The propeller motor of a crop-spraying drone needs its shaft. Heights count up from the lower face of the lower bearing.

Two 6002 bearings (15 × 32 × 9 mm) sit at 0 to 9 and 35 to 44, with a loose spacer between their inner rings. The rotor's bell has a 15 mm bore from 44 to 67, and its lower end rests on the upper inner ring. On the bell lie a fan, 67 to 70, with a 19.25 mm hole, and then the propeller hub with a 19 mm bore; both need centring. An M6 screw with a thick washer comes from below and clamps the inner rings against the bell.

The propeller pulls the bell upward with 290 N, at up to 2,500 rpm. Torque goes from bell to hub directly. Bearings must be replaceable; the bell stays on the shaft. Wet, corrosive air. 80,000 a year.

Everything on this shaft is concentric, so it is turned from bar, in 420 stainless for the wet.

Through the bearings it measures 14.99 mm, a slip fit, so that they come off for service and the screw can clamp both inner rings. Above 44 mm it grows to 15.04 mm and is pressed into the bell for good.

The press fit needn't carry the lift. A head of 18.94 mm lies on top of the bell, so the bell pulls on its shoulder, and the load runs down the shaft to the M6 screw and its washer. On the thread's 20 mm² that is about 14 MPa. The same head stands 7 mm high: it passes through the fan and centres the hub over the last 4 mm.

The lower end stops 0.5 mm short of the bearing's face, so that the washer bears on the inner ring and not on the shaft. The M6 thread is 13 mm deep.

CAD program (CadQuery, mm):

```python
"""Motor shaft. The lower face of the lower bearing, from which the brief counts heights, is at z = 36 here."""

import cadquery as cq

SHAFT_D = 15
BEARING_W = 9
BEARING_Z = (36, 71)
SHAFT_SLIP = 0.01
BELL_TOP = 103
PILOT_D = 19
PILOT_H = 7
PITCH = {2.5: 0.45, 3: 0.5, 4: 0.7, 5: 0.8, 6: 1, 8: 1.25, 16: 1.5}


def turned(*corners):
    """Corners (radius, z) revolved about z."""
    return cq.Workplane("XZ").polyline(corners).close().revolve(360, (0, 0, 0), (0, 1, 0))


def tapped(size, tap_depth):
    """What drill and tap take out; a hole's depth counts to the drill's point."""
    r = (size - PITCH[size]) / 2
    depth = tap_depth + 3 * PITCH[size] + 0.3 * size
    return turned((0, -1), (0, depth), (r, depth - 0.6 * r), (r, tap_depth), (size / 2, tap_depth), (size / 2, -1))


BEARING_STOP = BEARING_Z[1] + BEARING_W
SHAFT_END, SHAFT_PRESS, RETAINER_THREAD = BEARING_Z[0] + 0.5, 0.04, 13

r, press, top = (SHAFT_D - SHAFT_SLIP) / 2, (SHAFT_D + SHAFT_PRESS) / 2, BELL_TOP + PILOT_H
shaft = turned(
    (0, SHAFT_END),
    (r - 0.5, SHAFT_END),
    (r, SHAFT_END + 0.5),
    (r, BEARING_STOP),
    (press, BEARING_STOP + 0.2),
    (press, BELL_TOP),
    (PILOT_D / 2 - 0.03, BELL_TOP),
    (PILOT_D / 2 - 0.03, top - 0.5),
    (PILOT_D / 2 - 0.53, top),
    (0, top),
)
shaft = shaft.cut(tapped(6, RETAINER_THREAD).translate((0, 0, SHAFT_END)))

result = shaft
```
